Needed: 8,000 a year of the fixed journal on which a belt idler turns, in the door drive of an indoor robot.

- It stands on a 4 mm aluminium plate, over a slot 6.2 wide and 26 long. An M5 screw passes through it to a nut behind the slot. Slackened, the whole slides along the slot to tension the belt.
- The idler is acetal, with a plain 10 mm bore, 12 long over its flanges. Its middle must run 7.8 above the plate.
- A washer 15 in diameter lies under the screw's head and keeps the idler on.
- Both belt strands together pull with up to 120 N across the axis.
- 75 rpm for a few seconds at a time, without lubrication or upkeep.

The idler must turn freely while the screw is fully tight, so the sleeve and not the idler takes the clamping force. It is 14 long. A collar of 1.6 at its foot leaves 12.4 for the 12 mm idler, which then runs at the right height with 0.2 to spare on each side.

The collar is 15 in diameter, so it bears on the plate on both sides of the 6.2 slot. With some 2 kN in the screw and friction of 0.15, it holds 300 N against the belt's 120.

The journal is 9.95 in diameter for the 10 mm bore, and the hole is 5.5 for the screw. The belt's pull bends it with 120 × 7.8 = 0.94 N m, about 11 MPa.

Stainless 303 runs dry against acetal without rusting and cuts cleanly. All the shape is round, so it is turned, drilled and parted off in one set-up.

The part in build123d (millimetres):

```python
"""Idler sleeve. Clamped from outside to a nut that rides in the guide plate's slot."""

from build123d import *

PIVOT_D = 10
CLEAR = {3: 3.4, 4: 4.5, 5: 5.5, 6: 6.6, 8: 9}  # ISO 273 medium


def outline(points, radius=0):
    turn = sum(a[0] * b[1] - a[1] * b[0] for a, b in zip(points, points[1:] + points[:1]))
    with BuildSketch() as sketch:
        Polygon(*(points if turn > 0 else points[::-1]), align=None)
        if radius:
            fillet(sketch.vertices(), radius)
    return sketch.sketch


def turned(points):
    """A profile (r, z) revolved about z."""
    with BuildPart() as part:
        revolve(Plane.XZ * outline(points), Axis.Z)
    return part.part


PIN_D = PIVOT_D - 0.05
SLEEVE_COLLAR_D, SLEEVE_COLLAR, SLEEVE_L = 15, 1.6, 14

r, bore, collar = PIN_D / 2, CLEAR[5] / 2, SLEEVE_COLLAR_D / 2

result = turned([(bore, 0), (collar, 0), (collar, SLEEVE_COLLAR), (r, SLEEVE_COLLAR), (r, SLEEVE_L - 0.5), (r - 0.5, SLEEVE_L), (bore, SLEEVE_L)])
```
